- Closes a servo's gear room, supports the shafts' upper ends and mounts the servo. Yearly need: 30,000.
- Datum: case base and centre, X toward the lead. Deck seam at Z 24.1, 40.3 x 20.3.
- Panel face at Z 26.6; four 4.5 mm holes on 48 x 10.
- Output at X 10: bearing 10 x 2.5, underside Z 33.0, 214 N with the horn stalled; horn above Z 36.5. Wheel 17.5 across, Z 24.9 to 28.9.
- Gear pins at X -1 and -10.5: bushes 3.5 x 2, lower faces Z 32.7; about 200 N at X -1.
- Wheel 15 across at X -1, Z 29.3 to 32.5.
- A 2.5 mm stop pin circles the output at 6 mm radius, up to Z 31.8. End its travel 95 degrees either side of +X, against 345 N.
- Screws from below, 2 mm, at (±17.75, ±7.75); from above, 1.7 mm, at (3.1, ±8).
- Deck slot for a 3.2 mm spigot at (17.75, 7.75).
- Label on top, 10.3 x 15.9 x 0.2, centred at X -7.65.

The output wheel leaves little width: a 1.2 mm wall clears it by about 0.15 mm a side. PA6-GF30 gives that thin wall the stiffness to hold the shafts, and moulding forms the ears, seats and stops together.

The ears are 2.5 mm thick, with a rib and a blended root. Their holes open to the tips through 2.4 mm slots.

Inside, bosses hang from the roof to Z 33.0 for the bearing and the two bushes. The bushes sit 1.7 mm deep, so 200 N presses the plastic at about 34 MPa; a bare 2 mm pin would press it at 59.

Two blocks tied to roof and wall stop the pin. Each has a round cradle, which spreads 345 N to about 70 MPa. They are cored at the far corner.

Four posts take the long screws in 1.6 mm pilot holes. One carries the spigot, 1 mm long, that keeps the cover from turning on the deck.

The model, in CadQuery:

```python
"""Top cover."""

import cadquery as cq
from math import copysign, cos, radians, sin, tan

WIDTH = 20.5
HEIGHT = 36.5
CORNER_R = 0.8
COVER_Z = 24.1
WALL = 1.2
DRAFT, SKIN_DRAFT = 0.6, 1.0
PLAY = 0.1
OUTPUT_X, MIDDLE_X = 10.0, -1.0  # all three axes are centred on their places by tuning the mould's pins
TOWER_X = -10.5
CASE_SCREW_X = 17.75
CASE_SCREW_Y = 7.75
CASE_SCREWS = [(sx * CASE_SCREW_X, sy * CASE_SCREW_Y) for sx in (1, -1) for sy in (1, -1)]
CASE_PILOT_D = 1.6
POST_D = 4.0
TOP_SCREW_Z = 34.0
TOP_SCREWS = [(3.1, 8.0), (3.1, -8.0)]
TOP_HOLE_D = 1.85
COVER_L, COVER_W = 40.3, 20.3
EAR_Z, EAR_T, EAR_SPAN, EAR_W, EAR_R = 26.6, 2.5, 54.4, 19.9, 2.0
MOUNT_PITCH, MOUNT_D, MOUNT_SLOT = (48, 10), 4.5, 2.4  # standard servo bay: four holes on 48 x 10
EAR_RIB_SPAN, EAR_RIB_W, EAR_RIB_H = 49.8, 1.0, 1.1
SHOULDER_Z, END_BEVEL, FALL_X, FALL_Z = 33.0, 1.6, -8.0, 31.2
PLATEAU_Z, PLATEAU_W, PLATEAU_R, PLATEAU_X, PLATEAU_DRAFT = 35.0, 18.3, 9.4, -15.4, 3
PAD_X, PAD_L, PAD_W, PAD_Z, PAD_R = -7.65, 12.0, 17.6, 36.1, 0.8
PAD_RIM = 0.7
LABEL_Z = 35.7
CAP_D, CAP_Z = 4.9, 35.65
BOSS_D, BOSS_Z, CROWN_D = 12.5, 36.1, 11.0
RIBS, RIB_W, RIB_END, RIB_Z = 6, 1.0, 8.7, 35.5
EDGE_R, DETAIL_R, EAR_BLEND = 0.25, 0.15, 0.4
SEAT_BOSS_D, SEAT_BOSS_Z, SEAT_D = 4.0, 34.3, 3.35
SPIGOT_AT, SPIGOT_D, SPIGOT_H, SPIGOT_DRAFT = CASE_SCREWS[0], 3.2, 1.0, 3
STOP_ANGLE, STOP_L, STOP_Y, STOP_CRADLE, STOP_CORE, STOP_CORE_Y = 95, 4.3, 3.9, 0.85, 1.4, 7.2
FLOOR_Z = 20.3  # underside of the deck's floor
BEARING_BORE, BEARING_OUTER, BEARING_W = 6, 10, 2.5
WHEEL_3 = (0.5, 29, -0.35, 0.15)  # module, count, shift, topped
WHEEL_1_T = 1.0
WHEEL_2_T = 1.5
WHEEL_3_T = 3.2
GEAR_GAP, END_PLAY = 0.5, 0.2  # between the gears' wheels, and of the gears on their pins
OUTPUT_GAP, SHAFT_PLAY = 0.4, 0.15  # over the output's wheel, and of the output in its bearings
PINION_1_L = WHEEL_2_T + 2 * GEAR_GAP
PINION_3_L = 3.9
PRESS = 0.03
BUSH_D = 3.5
BUSH_L = 2.0
BUSH_PROUD = 0.3
DECK_FLANGE_T = 0.4
GEAR_1_Z = FLOOR_Z + WALL + DECK_FLANGE_T
GEAR_3_Z = GEAR_1_Z + WHEEL_1_T + PINION_1_L
GEAR_3_TOP = GEAR_3_Z + PINION_3_L + WHEEL_3_T
OUTPUT_TOP = GEAR_3_Z + PINION_3_L - OUTPUT_GAP
BUSH_Z = GEAR_3_TOP + END_PLAY  # thrust faces of the cover's bushes
UPPER_Z = BUSH_Z + BUSH_PROUD  # underside of the upper bearing and of the cover's bosses
STOP_PIN_D = 2.5
STOP_PIN_R = 6.0


def polar(radius, angle):
    return radius * cos(angle), radius * sin(angle)


def tip_d(module, count, shift, topped):
    return module * (count + 2 + 2 * shift) - topped


def placed(block, places):
    """Copies of a block at each of the places."""
    copies = [block.moved(cq.Location((x, y, 0))) for x, y in places]
    return cq.Workplane(obj=cq.Compound.makeCompound(copies))


def peg(d, start, end, places=((0, 0),), taper=DRAFT):
    """A round boss, d across at height start, that narrows by its draft toward height end."""
    r, narrow = d / 2, d / 2 - abs(end - start) * tan(radians(taper))
    foot, axis = cq.Vector(0, 0, start), cq.Vector(0, 0, end - start)
    if taper:
        block = cq.Solid.makeCone(r, narrow, abs(end - start), foot, axis)
    else:
        block = cq.Solid.makeCylinder(r, abs(end - start), foot, axis)
    return placed(block, places)


def drafted(outline, start, end, taper):
    """An outline at height start, drawn out to height end, where it is narrower by its draft."""
    plane = cq.Plane((0, 0, start), (1, 0, 0), (0, 0, end - start))
    return cq.Workplane(plane).placeSketch(outline).extrude(abs(end - start), taper=taper)


def slab(length, width, radius, start, end, places=((0, 0),), taper=DRAFT):
    """A block with rounded corners, length by width at height start, that narrows by its draft toward height end."""
    outline = cq.Sketch().rect(length, width)
    if radius:
        outline = outline.vertices().fillet(radius)
    return placed(drafted(outline, start, end, taper).val(), places)


def hole(d, mouth, end, places=((0, 0),), taper=0, lead_in=0):
    """The tool for a hole from height mouth to height end, with a lead-in chamfer at its mouth."""
    tool = peg(d, mouth, end, places, taper)
    if lead_in:
        tool = tool.union(peg(d + 2 * lead_in, mouth, mouth + copysign(1.5 * lead_in, end - mouth), places, 45))
    return tool


def above(a, b):
    """All that lies above the line through a and b in X and Z, as far as the case reaches."""
    height = lambda x: a[1] + (b[1] - a[1]) * (x - a[0]) / (b[0] - a[0])
    left, right = min(a[0], b[0]) - 1, max(a[0], b[0]) + 1
    outline = [(left, height(left)), (right, height(right)), (right, HEIGHT + 2), (left, HEIGHT + 2)]
    return cq.Workplane("XZ").polyline(outline).close().extrude(WIDTH, both=True)


def cover_body(inset):
    """The top cover's shouldered box and its plateau; with an inset, the room inside them."""
    end, shoulder, top = COVER_L / 2 - inset, SHOULDER_Z - inset, PLATEAU_Z - inset
    box = (
        slab(COVER_L - 2 * inset, COVER_W - 2 * inset, CORNER_R, COVER_Z if inset else EAR_Z, shoulder,
             taper=DRAFT if inset else SKIN_DRAFT)
        .cut(above((-COVER_L / 2, FALL_Z - inset), (FALL_X, shoulder)))
        .cut(above((end - END_BEVEL + inset / 2, shoulder), (end, shoulder - END_BEVEL + inset / 2)))
    )
    if not inset:
        box = box.edges().filter(lambda edge: min(v.Z for v in edge.Vertices()) > EAR_Z + 1).fillet(EDGE_R)
    foot = FALL_Z - 0.5 - inset
    spread = (top - foot) * tan(radians(PLATEAU_DRAFT)) - inset
    length = OUTPUT_X + end - 0.3
    # the round end's seam is turned into the block
    round_end = peg(2 * (PLATEAU_R + spread), foot, top, [(OUTPUT_X, 0)], PLATEAU_DRAFT).rotate(
        (OUTPUT_X, 0, 0), (OUTPUT_X, 0, 1), 180)
    plateau = (
        slab(length, PLATEAU_W + 2 * spread, 0, foot, top, [(OUTPUT_X - length / 2, 0)], PLATEAU_DRAFT)
        .union(round_end)
        .cut(above((0.4 - COVER_L / 2 + inset / 2, FALL_Z - inset), (PLATEAU_X + inset / 2, top)))
        .edges()
        .filter(lambda edge: edge.Center().z > FALL_Z + 1.5 - inset and edge.Length() > 1
                and abs(edge.tangentAt(0.5).z) < 0.9)
        .fillet(EDGE_R)
    )
    return box.union(plateau)


def root_blends():
    """The blend from each ear up into the cover's end wall."""
    wall, top = COVER_L / 2 - EAR_T * tan(radians(SKIN_DRAFT)), EAR_Z + EAR_T
    rounds = (
        cq.Workplane("XZ", origin=(0, 0, top + EAR_BLEND))
        .pushPoints([(side * (wall + EAR_BLEND), 0) for side in (1, -1)])
        .circle(EAR_BLEND + 0.02)
        .extrude(COVER_W, both=True)
    )
    return (
        cq.Workplane("XZ", origin=(0, 0, top + 0.4 * EAR_BLEND))
        .rect(2 * (wall + 0.8 * EAR_BLEND), 0.8 * EAR_BLEND)
        .extrude(COVER_W / 2 - CORNER_R, both=True)
        .cut(rounds)
    )


def ear_flange():
    """Both ears in one plate, with their open holes."""
    # flush with the cover's sides at their roots
    corners = [(EAR_SPAN / 2, EAR_W / 2), (COVER_L / 2 - CORNER_R, COVER_W / 2)]
    points = [(sx * x, sy * y) for sx, sy in ((1, 1), (-1, 1), (-1, -1), (1, -1)) for x, y in corners[::sx * sy]]
    ears = cq.Sketch().polygon(points + points[:1]).vertices("<X or >X").fillet(EAR_R)
    top, spread = EAR_Z + EAR_T, EAR_T * tan(radians(SKIN_DRAFT))
    signs = [(sx, sy) for sx in (1, -1) for sy in (1, -1)]
    holes = [(sx * MOUNT_PITCH[0] / 2, sy * MOUNT_PITCH[1] / 2) for sx, sy in signs]
    slots = [(sx * EAR_SPAN / 2, sy * MOUNT_PITCH[1] / 2) for sx, sy in signs]
    return (
        drafted(ears, EAR_Z, top, SKIN_DRAFT)
        .cut(peg(MOUNT_D + 2 * spread, top, EAR_Z, holes, SKIN_DRAFT))
        .cut(slab(EAR_SPAN - MOUNT_PITCH[0], MOUNT_SLOT + 2 * spread, 0, top, EAR_Z, slots, SKIN_DRAFT))
    )


def top_cover_skin():
    """The outside of the top cover, as one solid."""
    ear_rib = slab(EAR_RIB_SPAN, EAR_RIB_W, 0.3, EAR_Z + EAR_T, EAR_Z + EAR_T + EAR_RIB_H, taper=3)
    ear_rib = ear_rib.edges(">Z").fillet(DETAIL_R)
    cap = peg(CAP_D, PLATEAU_Z, CAP_Z, [(MIDDLE_X, 0)], 10).edges(">Z").fillet(DETAIL_R)
    pad = slab(PAD_L, PAD_W, PAD_R, PLATEAU_Z, PAD_Z, [(PAD_X, 0)], 3).edges(">Z").fillet(EDGE_R)
    boss = peg(BOSS_D, PLATEAU_Z, BOSS_Z, [(OUTPUT_X, 0)], 3).edges(">Z").fillet(EDGE_R)
    boss = boss.union(peg(CROWN_D + 0.2, BOSS_Z, HEIGHT, [(OUTPUT_X, 0)], 15))
    rib = slab(RIB_END, RIB_W, 0.3, PLATEAU_Z, RIB_Z, [(RIB_END / 2, 0)], 10).edges(">Z").fillet(DETAIL_R)

    skin = cover_body(0).union(slab(COVER_L, COVER_W, CORNER_R, EAR_Z, COVER_Z, taper=0))
    # ears with their open holes and ribs
    skin = skin.union(ear_flange()).union(root_blends()).union(ear_rib)
    # label pad, cap of the middle pin, bearing boss and its ribs
    skin = skin.union(pad).union(cap).union(boss)
    for i in range(RIBS):
        skin = skin.union(rib.rotate((0, 0, 0), (0, 0, 1), i * 360 / RIBS).translate((OUTPUT_X, 0, 0)))
    skin = skin.cut(slab(PAD_L - 2 * PAD_RIM, PAD_W - 2 * PAD_RIM, PAD_R, PAD_Z, LABEL_Z, [(PAD_X, 0)], 3))
    # sunk seats of the two top screws
    skin = skin.union(peg(SEAT_BOSS_D, SHOULDER_Z - 0.2, SEAT_BOSS_Z, TOP_SCREWS, SKIN_DRAFT))
    return skin.cut(hole(SEAT_D, PLATEAU_Z, TOP_SCREW_Z, TOP_SCREWS, SKIN_DRAFT))


def stop_blocks(ceiling):
    """Two blocks, fast to ceiling and wall, end the stop pin's way. Each takes it in a round cradle, and is cored at its far corner."""
    x, y = polar(STOP_PIN_R, radians(STOP_ANGLE))
    back, foot = OUTPUT_X + x - STOP_PIN_D / 2 + STOP_CRADLE - STOP_L, OUTPUT_TOP + OUTPUT_GAP
    return (
        slab(STOP_L, WIDTH - 2 * STOP_Y, 0.3, ceiling, foot, [(back + STOP_L / 2, side * WIDTH / 2) for side in (1, -1)])
        .cut(hole(STOP_PIN_D + 0.08, foot, UPPER_Z - PLAY, [(OUTPUT_X + x, side * y) for side in (1, -1)], DRAFT))
        .cut(hole(tip_d(*WHEEL_3) + 2 * OUTPUT_GAP, foot, ceiling, [(MIDDLE_X, 0)], DRAFT))
        .cut(hole(BEARING_OUTER + 4 * PLAY, foot, ceiling, [(OUTPUT_X, 0)], DRAFT))
        .cut(hole(STOP_CORE, foot, ceiling, [(back + STOP_CORE + PLAY, side * STOP_CORE_Y) for side in (1, -1)], DRAFT))
    )


def corner_posts(start, end, d=POST_D):
    """Four posts round the case screws, which run into the walls; they are left out of a room."""
    places = [(x + copysign(1, x), y + copysign(1, y)) for x, y in CASE_SCREWS]
    return slab(d + 2, d + 2, d / 2, start, end, places)


output, pins = [(OUTPUT_X, 0)], [(MIDDLE_X, 0), (TOWER_X, 0)]
ceiling, bearing_top = PLATEAU_Z - WALL, UPPER_Z + BEARING_W + SHAFT_PLAY

# the room for the gears, less all that stands in it
hollow = cover_body(WALL).cut(corner_posts(ceiling, COVER_Z))
# a boss under each top screw, and two ribs that guide it and carry its pull down to the deck
hollow = hollow.cut(peg(TOP_HOLE_D + 1.8, ceiling, UPPER_Z, TOP_SCREWS))
guides = [(x + side * (TOP_HOLE_D + RIB_W + 0.1) / 2, y + copysign(1, y)) for x, y in TOP_SCREWS for side in (1, -1)]
hollow = (
    hollow.cut(slab(RIB_W + 0.05, 2.6, 0.3, ceiling, COVER_Z, guides))
    .cut(peg(BEARING_OUTER + 2 * WALL, ceiling, UPPER_Z, output))
    .cut(peg(BUSH_D + 2, ceiling, UPPER_Z, pins))
    .cut(stop_blocks(ceiling))
)

cover = top_cover_skin().cut(hollow)
# the spigot that clocks it on the deck, and the case screws' pilot holes
cover = cover.union(peg(SPIGOT_D, COVER_Z, COVER_Z - SPIGOT_H, [SPIGOT_AT], SPIGOT_DRAFT))
for x, y in CASE_SCREWS:
    mouth = COVER_Z - SPIGOT_H if (x, y) == SPIGOT_AT else COVER_Z
    cover = cover.cut(hole(CASE_PILOT_D, mouth, SHOULDER_Z - END_BEVEL if x > 0 else FALL_Z - WALL, [(x, y)], DRAFT, 0.2))
cover = cover.cut(hole(TOP_HOLE_D, TOP_SCREW_Z, SHOULDER_Z - WALL - 0.1, TOP_SCREWS))
# seats of the upper bearing and of the two bushes
cover = (
    cover.cut(hole(BEARING_OUTER, UPPER_Z, bearing_top, output, lead_in=0.1))
    .cut(hole(BEARING_OUTER - 1.4, bearing_top, bearing_top + PLAY, output))
    .cut(hole(BEARING_BORE + 0.3, bearing_top, HEIGHT, output))
    .cut(hole(BUSH_D - PRESS, UPPER_Z, BUSH_Z + BUSH_L, pins, lead_in=0.2))
)

result = cover
```
